This tube holds the motor and thrust bearings of a powered ankle, and hangs on two trunnions between cheeks 46.6 mm apart. Heights are from the trunnions' axis. The stator, 39 mm across, lies from −35.5 to −11.5 and sheds 16 W. The bearing pair, 30 mm outside, lies from −4.5 to +13.5; an M31 x 0.75 ring nut clamps it from below. A nose screws in from below by M41 x 0.75 and clamps a steel plate, 40.1 mm across, with its top at −39.

The trunnion bushes need 14 mm seats from 16.5 to 21.2 mm off the tube's axis. On top come a lock plate 30.9 mm across, standing at +17.35, and a cap bored 35.2 mm with its ceiling at +27.7. Two M2 screws at +19.4, one above a trunnion and one 75 degrees round toward the motor leads, go through cap and tube into the lock plate. Four motor leads leave above the stator as it slides in; a sensor lead leaves near the top. The bearings push up with 6.2 kN, the plate with 4.95 kN. It must be watertight; 200 a year.

Aluminium 7075-T6 carries the thrust and spreads the motor's heat. The part is turned, and its lower bores narrow upward, so both threads, the stator seat and the bearing seat are cut in one chucking and share one axis.

- **Outside:** 44.4 mm, which leaves 1.1 mm to each cheek and 2.7 mm of wall round the stator.
- **Thrust:** a lip 1.5 mm thick stops the bearings. At 6.2 kN its shear is about 6,200 / (2π x 14.6 x 1.5) = 45 MPa. The steel plate bears on a narrow shoulder at 88 MPa.
- **Trunnion seats:** blind, with 1.5 mm left over the bearing bore, but only 0.85 mm where they pass the thread's relief.
- **Leads:** four 2.6 mm holes slant 30 degrees from the axis, so the leads draw through as the stator rises. They start 0.3 mm from the ring nut's thread, the thinnest spot. A fifth serves the sensor.
- **Top:** a 35.1 mm pilot centres the cap, and an O-ring groove above it seals the joint. The cap's two 2.2 mm screw holes and the sensor lead's hole pass the wall below that O-ring, so thread sealant must close the screw holes, and a silicone grommet each of the five lead holes.

CAD program (CadQuery, mm):

```python
"""Motor housing. Z runs up the tube's axis; the trunnions' axis, from which the brief counts heights, lies at z = 131."""

import math
import cadquery as cq

TRUNNION_Z = 131
FLANGE_ROOM = 0.5
TRUNNION_FLANGE = 16
BARREL_R = 22.2
NOSE_JOINT = 80
BARREL_TOP = 147
CAP_CEILING = 158.7
SHIELD = (24, 40.1, 1.5)
NOSE_THREAD = 41
PLATE_Z = 90.5
STATOR_D = 39
STACK_TOP = 119.5
BEARING, BEARING_Z = (10, 30, 9), 126.5
BEARING_TOP = BEARING_Z + 2 * BEARING[2]
BEARING_NUT_Z = 123
BEARING_THREAD = 31
SPIGOT_R, PILOT_R, PILOT_TOP, LOCK_ROOM_R = 17.25, 17.55, 156.2, 15.5
LOCK_PLATE_Z = 148.35
TRUNNION_FLAT = 21.2
TRUNNION_FLOOR = 16.5
TRUNNION_BUSH_D = 14
HOUSING_FOOT, SHIELD_TOP = NOSE_JOINT + 0.1, PLATE_Z + SHIELD[2]
HOUSING_OUT = [(BARREL_R - 0.3, HOUSING_FOOT), (BARREL_R, HOUSING_FOOT + 0.3), (BARREL_R, BARREL_TOP), (PILOT_R, BARREL_TOP), (PILOT_R, PILOT_TOP - 0.5), (SPIGOT_R, PILOT_TOP - 0.2),
               (SPIGOT_R, CAP_CEILING - 0.2), (SPIGOT_R - 0.2, CAP_CEILING)]
HOUSING_IN = [(21.1, HOUSING_FOOT), (20.8, HOUSING_FOOT + 0.6), (20.8, 84.3), (NOSE_THREAD / 2, 84.6), (NOSE_THREAD / 2, SHIELD_TOP), (STATOR_D / 2 + 0.1, SHIELD_TOP),
              (STATOR_D / 2, SHIELD_TOP + 0.3), (STATOR_D / 2, STACK_TOP), (18.8, STACK_TOP), (18.8, BEARING_NUT_Z), (BEARING_THREAD / 2, BEARING_NUT_Z), (BEARING_THREAD / 2, BEARING_Z + 0.4),
              (BEARING[1] / 2 + 0.1, BEARING_Z + 0.4), (BEARING[1] / 2, BEARING_Z + 0.8), (BEARING[1] / 2, BEARING_TOP), (12.5, BEARING_TOP), (12.5, BEARING_TOP + 1.5),
              (14.6, BEARING_TOP + 1.5), (14.6, LOCK_PLATE_Z), (LOCK_ROOM_R, LOCK_PLATE_Z), (LOCK_ROOM_R, CAP_CEILING - 0.3), (LOCK_ROOM_R + 0.3, CAP_CEILING)]
HOUSING_GROOVES = [(156.7, 1.3, 33)]
HOUSING_INNER_GROOVES = [(PLATE_Z, SHIELD[2], 41.3), (BEARING_Z - 0.7, 1.1, BEARING_THREAD + 0.3)]
LEAD_ANGLES = (144, 156, 168, 180)
LEAD_R = 17.3
LEAD_SLANT = 30
LEAD_HOLE = 2.6
ENCODER_ANGLE, ENCODER_Z = 200, 154.7
CAP_SCREW_ANGLES = (90, 165)
CAP_SCREW_Z = 150.4


def drilled(at, way, d, depth, mouth=0):
    """The room of a hole that starts at a point: with a chamfered mouth, and a flat floor."""
    room = cq.Workplane(obj=cq.Solid.makeCylinder(d / 2, depth, at, way))
    if mouth:
        room = room.union(cq.Workplane(obj=cq.Solid.makeCone(d / 2 + mouth, d / 2, mouth, at, way)))
    return room


def polar(radius, angle, z=0):
    return cq.Vector(radius * math.cos(math.radians(angle)), radius * math.sin(math.radians(angle)), z)


SIDES = (-1, 1)


def lead_way(angle):
    """The axis of a motor lead's hole: the point where it leaves the barrel, and the way outward."""
    slant = math.radians(LEAD_SLANT)
    return polar(BARREL_R, angle, BEARING_NUT_Z + (BARREL_R - LEAD_R) / math.tan(slant)), polar(math.sin(slant), angle, math.cos(slant))


housing = (
    cq.Workplane("XZ")
    .polyline([*HOUSING_OUT, *reversed(HOUSING_IN)])
    .close()
    .revolve(360, (0, 0, 0), (0, 1, 0))
    .edges("%CIRCLE")
    .filter(lambda e: abs(e.Center().z - BARREL_TOP) < 0.01 and e.radius() > BARREL_R - 0.01)
    .fillet(0.5)
)

# a groove is (from z, width, diameter)
for z, width, d in HOUSING_GROOVES:
    housing = housing.cut(cq.Workplane("XY", origin=(0, 0, z)).circle(50).circle(d / 2).extrude(width))
for z, width, d in HOUSING_INNER_GROOVES:
    housing = housing.cut(cq.Workplane("XY", origin=(0, 0, z)).circle(d / 2).extrude(width))

for side in SIDES:
    seat = cq.Vector(0, side * TRUNNION_FLAT, TRUNNION_Z)
    housing = housing.cut(drilled(seat, cq.Vector(0, side, 0), TRUNNION_FLANGE + FLANGE_ROOM, 5))
    housing = housing.cut(drilled(seat, cq.Vector(0, -side, 0), TRUNNION_BUSH_D, TRUNNION_FLAT - TRUNNION_FLOOR, 0.3))

for position, direction in map(lead_way, LEAD_ANGLES):
    housing = housing.cut(drilled(position + direction * 3, direction * -1, LEAD_HOLE, 14))

housing = housing.cut(drilled(polar(14, ENCODER_ANGLE, ENCODER_Z), polar(1, ENCODER_ANGLE), LEAD_HOLE, 5))

for angle in CAP_SCREW_ANGLES:
    housing = housing.cut(drilled(polar(14, angle, CAP_SCREW_Z), polar(1, angle), 2.2, 5))

result = housing
```
